- Job: carry a two-layer 5 V logic circuit and its plug in an equipment rack. Tracks and logic-part holes are supplied separately.
- Plastic guides take a card 100 mm wide, 160 mm deep and 1.6 mm thick.
- Datum: middle of the plug-end short edge. Positions are (distance in, offset across), in mm.
- Plug: two 2.5 mm rivets at (4, ±42.5). 31 round 0.8 mm tails, stepping 2.5 across from +37.5 to −37.5, alternately 6.5 and 9 in, starting at 6.5; all enter together.
- Five capacitors, 0.5 mm leads: (152.3, 7.2) and (152.3, 4.7); (44.8, −43.9) and (47.3, −43.9); (104.1, 43.6) and (101.6, 43.6); (27.9, 43.6) and (25.4, 43.6); (51.8, 41.1) and (51.8, 43.6).
- Plugging: 80 N either way, parallel to the long edges, shared by the rivets.
- Wave soldering at 260 °C, lead-free; service at 0 to 70 °C.
- 150 a year.

Two copper layers need plated holes, and the 80 N push needs a stiff sheet, so I use FR4. As a free column 160 mm long it buckles at about 263 N. It is drilled, plated, etched, tinned lead-free and routed to a plain rectangle, since the guides need full-length straight edges.

What I can still choose is the play in each finished hole. The 31 tails must drop in at once, so they get 1.3 mm, which is 0.25 mm all round. Capacitor leads go in two at a time and bend easily; 0.8 mm gives them 0.15 mm all round. The rivets also get 0.15 mm, in 2.8 mm holes.

The rivet holes leave 2.6 mm of laminate to the plug edge. When the card is drawn, 40 N tries to shear out two strips of 2.6 x 1.6 mm, which is 4.8 MPa, far below what FR4 bears. Between neighbouring tail holes 2.2 mm remains, enough for generous solder lands.

CAD program (FreeCAD, mm):

```python
"""Board. The bare board, solder side down, with the holes that take the plug and the capacitors.

The origin is the middle of the solder side. The brief's datum, the middle of the plug-end edge,
lies at x = +80; distance in runs towards -X, and offset across is y.
BEADS gives each capacitor's first lead, from the free end (x = -80) and from the long edge at y = +50,
then the direction of its second lead, in degrees from +X towards +Y.
"""

import FreeCAD as App
import Part
from FreeCAD import Vector

LENGTH, WIDTH, THICK = 160, 100, 1.6
RIVET_IN, RIVET_SPAN, RIVET_HOLE = 4, 85, 2.8
TAIL_HOLE = 1.3
LEAD_HOLE = 0.8
WAYS, PITCH = 31, 2.5
TAIL_IN = (6.5, 9)
LEAD_PITCH = 2.5
BEADS = {"C1": (7.7, 42.8, 270), "C2": (115.2, 93.9, 180), "C3": (55.9, 6.4, 0), "C4": (132.1, 6.4, 0), "C24": (108.2, 8.9, 90)}
SEATS = {
    name: App.Placement(Vector(x - LENGTH / 2, WIDTH / 2 - y, THICK), App.Rotation(Vector(0, 0, 1), turn))
    for name, (x, y, turn) in BEADS.items()
}
LEADS = [seat.multVec(Vector(x, 0, 0)) for seat in SEATS.values() for x in (0, LEAD_PITCH)]
RIVETS = [Vector(LENGTH / 2 - RIVET_IN, side * RIVET_SPAN / 2, THICK) for side in (1, -1)]
TAILS = [Vector(LENGTH / 2 - TAIL_IN[way % 2], ((WAYS - 1) / 2 - way) * PITCH, THICK) for way in range(WAYS)]

board = Part.makeBox(LENGTH, WIDTH, THICK, Vector(-LENGTH / 2, -WIDTH / 2, 0))

holes = []
for places, diameter in ((RIVETS, RIVET_HOLE), (TAILS, TAIL_HOLE), (LEADS, LEAD_HOLE)):
    for place in places:
        holes.append(Part.makeCylinder(diameter / 2, THICK + 2, place + Vector(0, 0, 1), Vector(0, 0, -1)))

result = board.cut(Part.makeCompound(holes))
Part.show(result)
```
